A 1.2 kg pendulum at the back of a riderless bicycle shows its lean, and this piece carries the pivot with as little friction and wobble as possible, one a year. It stands on an upright sheet-metal wall with an 18 mm hole on the pivot axis and two M4 screws, 15.5 mm either side, which come through 11 mm. Two 8 x 22 x 7 mm ball bearings run on the shaft with a sleeve 12 mm in diameter and 13 mm long between their inner rings; the pendulum's mass hangs about 60 mm from the wall and swings 15° each way, and a nut on it sweeps past at 20 mm radius, right up to a plane 27 mm from the wall.

Wobble falls as the bearings move apart, so I use all the length there is: 27 mm, with a bearing flush in each end. Their centres are then 20 mm apart. The pendulum's 11.8 N, 60 mm out, loads the outer bearing with about 33 N and the inner one with 21 N, both very light.

The body is turned from aluminium bar. Each seat is 7 mm deep and 0.012 mm under 22 mm. An 18 mm bore between them leaves 2 mm shoulders 13 mm apart, the sleeve's own length, so tightening the shaft puts little side load on the bearings. The bore also clears the sleeve by 3 mm all round.

The first 18 mm is 40 mm in diameter, which leaves 2.5 mm of metal on both sides of the M4 threads. These are 13 mm deep for 11 mm of screw. The last 9 mm steps down to 34 mm, so the passing nut clears it by 3 mm.

The model, in CadQuery:

```python
"""Pendulum housing."""

import cadquery as cq

SIDES = (-1, 1)
PITCH = {2: 0.4, 3: 0.5, 4: 0.7, 5: 0.8, 6: 1, 8: 1.25, 10: 1.5}
PRESS = 0.012
BEARINGS = {"626": (6, 19, 6), "608": (8, 22, 7), "6000": (10, 26, 8), "6806": (30, 42, 7)}
HOUSING_D = 40
HOUSING_L = 27
HOUSING_SCREW_R = 15.5
HOUSING_NOSE_D = 34
HOUSING_NOSE_L = 9
SHOULDER_BORE = 18


def tapped(body, d, depth, points):
    """Blind threads up from the XY plane, drilled three pitches deeper."""
    return (
        body.copyWorkplane(cq.Workplane("XY"))
        .pushPoints(points)
        .circle(d / 2)
        .cutBlind(depth)
        .pushPoints(points)
        .circle((d - PITCH[d]) / 2)
        .cutBlind(depth + 3 * PITCH[d])
    )


seat, width, step = (BEARINGS["608"][1] - PRESS) / 2, BEARINGS["608"][2], HOUSING_L - HOUSING_NOSE_L
part = (
    cq.Workplane("XZ")
    .polyline([
        (seat + 0.3, 0),
        (HOUSING_D / 2 - 0.5, 0),
        (HOUSING_D / 2, 0.5),
        (HOUSING_D / 2, step - 0.5),
        (HOUSING_D / 2 - 0.5, step),
        (HOUSING_NOSE_D / 2, step),
        (HOUSING_NOSE_D / 2, HOUSING_L - 1),
        (HOUSING_NOSE_D / 2 - 1, HOUSING_L),
        (seat + 0.3, HOUSING_L),
        (seat, HOUSING_L - 0.3),
        (seat, HOUSING_L - width),
        (SHOULDER_BORE / 2, HOUSING_L - width),
        (SHOULDER_BORE / 2, width),
        (seat, width),
        (seat, 0.3),
    ])
    .close()
    .revolve(360, (0, 0, 0), (0, 1, 0))
)
part = tapped(part, 4, 13, [(side * HOUSING_SCREW_R, 0) for side in SIDES])

result = part
```
